A ceiling fan's rotor is a ring of stacked sheets, 18 mm high, that turns round a stator of 130 mm diameter with a radial gap of 0.3 mm and gives 0.7 N·m at about 350 rpm in a 14-pole field. Sixty aluminium bars of about 42 mm² each are die cast through the stack, together with an end ring above and below and a thin jacket whose outside is turned to 160.1 mm; no metal may run into the bore, which is skimmed after casting. The maker needs 3.6 million sheets a year.

The ring is stamped from 0.5 mm coated electrical steel. Its finished bore is 130.6 mm, for the gap, and its outside 157 mm, which leaves about 1.5 mm of radius for the cast jacket. The model shows this finished bore; the die must cut it to 130.4 mm, so that the skim has 0.1 mm of radius to take.

The sixty slots are 9.5 mm long radially and 5 mm wide, with round ends; each has the 42 mm² that the bars need. Narrower and longer than a round hole of that area, they leave teeth at least 2.1 mm wide and 3.35 mm of iron behind them to carry the flux from pole to pole.

The slots are closed toward the bore, so the casting metal stays in. The bridge that closes them is only 0.35 mm thick after the skim, because flux that runs along it bypasses the bar. Even the 0.45 mm that is stamped is thinner than the sheet, so the die needs care at this edge.

The model, in FreeCAD:

```python
"""Rotor lamination, with its bore as skimmed after casting; it is stamped 0.1 mm smaller in radius."""

import FreeCAD as App
import Part
from FreeCAD import Vector

LAM_T = 0.5
STATOR_R = 65
AIR_GAP = 0.3
ROTOR_R = 78.5
BARS = 60
BAR_L = 9.5
BAR_W = 5
BRIDGE = 0.35
ROTOR_BORE_R = STATOR_R + AIR_GAP
BAR_R = ROTOR_BORE_R + BRIDGE + BAR_L / 2

ring = Part.makeCylinder(ROTOR_R, LAM_T).cut(Part.makeCylinder(ROTOR_BORE_R, LAM_T))

r = BAR_W / 2
x1 = BAR_R - BAR_L / 2 + r
x2 = BAR_R + BAR_L / 2 - r
outline = Part.Wire([
    Part.LineSegment(Vector(x1, -r, 0), Vector(x2, -r, 0)).toShape(),
    Part.Arc(Vector(x2, -r, 0), Vector(x2 + r, 0, 0), Vector(x2, r, 0)).toShape(),
    Part.LineSegment(Vector(x2, r, 0), Vector(x1, r, 0)).toShape(),
    Part.Arc(Vector(x1, r, 0), Vector(x1 - r, 0, 0), Vector(x1, -r, 0)).toShape(),
])
slot = Part.Face(outline).extrude(Vector(0, 0, LAM_T))
slots = [
    slot.rotated(Vector(0, 0, 0), Vector(0, 0, 1), i * 360 / BARS)
    for i in range(BARS)
]

lamination = ring.cut(slots)

result = lamination
Part.show(result)
```
